A portal over a treadmill carries a patient's harness. Its right leg joins the base to the top bar, and leads run up inside it.

Heights are from the base plate's top, on which the leg stands.
- A floor plate for the drive housing is attached to the leg at 827 to 835
- The housing's cover slides up over the leg through an opening 62 mm (across the machine) x 42 mm
- Top bar: 60 mm high, 40 mm deep, its top at 1,736; its end is cut at 45°
- An inside corner piece has M8 threads on the leg's centre line at 1,582 and 1,626; screws come from the leg's outer face
- Three leads, 4 to 5 mm thick, enter from the rear at 894 and go on into the bar

Loads: 200 N m sideways at the top, 1.3 kN of pull below the floor plate. One per machine, 100 machines a year. It is in plain sight.

The cover's opening and the bar's section lead to the same tube: 60 x 40 mm, with 1 mm free all round in the cover. A 2 mm wall in S235 is enough. Sideways, 200 N m gives about 44 MPa even with the metal at the screw holes left out.

The top is sawn at 45° and meets the bar in a closed mitre. The outer face is 1,736 mm long and the inner 1,676.

A screw straight through a thin tube would crush it. The two cross holes are therefore 14.2 mm, for welded sleeves that take the clamping force. Inside, 36 mm of depth leaves 11 mm beside a 14 mm sleeve, so the leads pass.

They enter by a 20 mm hole in the rear wall at 894, large enough for a grommet. Below the housing nothing is fastened to this wall and no lead passes through it, so it has no holes there; they would only stay open to view and to cleaning water. The leg is welded to base and floor plate, then powder coated.

The part in FreeCAD (millimetres):

```python
"""Right leg."""

import FreeCAD as App
import Part
from FreeCAD import Vector

SLIP = 0.2  # play of a boss or bush in its hole
LEAD_HOLE = 20
CASTOR_H = 100
RUNNER = (120, 30, 2, 4)
RUNNER_TOP = CASTOR_H + RUNNER[1]
SOLE = (115, 605, 8)
CRUSH = (14, 2.5)
UPRIGHT, PORTAL_TOP = (60, 40, 2, 4), 1874
UPRIGHT_Z = RUNNER_TOP + SOLE[2]
LEG_LEAD_Z = 1032
CORNER_BOLTS = ((24, 62), (50, 94))  # along the top bar and down the leg, from the inside corner
LEFT = Vector(-1, 0, 0)
FORE = Vector(0, 1, 0)


def rounded_bar(w, h, r, length):
    """An upright bar with rounded corners, centred on the z axis."""
    bar = Part.makeBox(w, h, length, Vector(-w / 2, -h / 2, 0))
    corners = [e for e in bar.Edges if e.BoundBox.ZLength > length / 2]
    return bar.makeFillet(r, corners)


def drill(shape, points, way, d, depth):
    for p in points:
        shape = shape.cut(Part.makeCylinder(d / 2, depth, p, way))
    return shape


CORNER_Z = PORTAL_TOP - UPRIGHT[0]
side = 1

w, d, wall, r = UPRIGHT
length = PORTAL_TOP - UPRIGHT_Z + w
leg = rounded_bar(w, d, r, length).cut(
    rounded_bar(w - 2 * wall, d - 2 * wall, r - wall, length)
)

# mitre at the top
mitre_z = PORTAL_TOP - UPRIGHT_Z - w / 2
waste = Part.Face(Part.makePolygon([
    Vector(-w, -d, mitre_z - side * w),
    Vector(w, -d, mitre_z + side * w),
    Vector(w, -d, length + w),
    Vector(-w, -d, length + w),
    Vector(-w, -d, mitre_z - side * w),
])).extrude(Vector(0, 2 * d, 0))
leg = leg.cut(waste)

leg = drill(leg, [Vector(w / 2, 0, CORNER_Z - z - UPRIGHT_Z) for z in CORNER_BOLTS[1]], LEFT, CRUSH[0] + SLIP, w)
leg = drill(leg, [Vector(0, -d / 2, LEG_LEAD_Z - UPRIGHT_Z)], FORE, LEAD_HOLE, wall)

result = leg
Part.show(result)
```
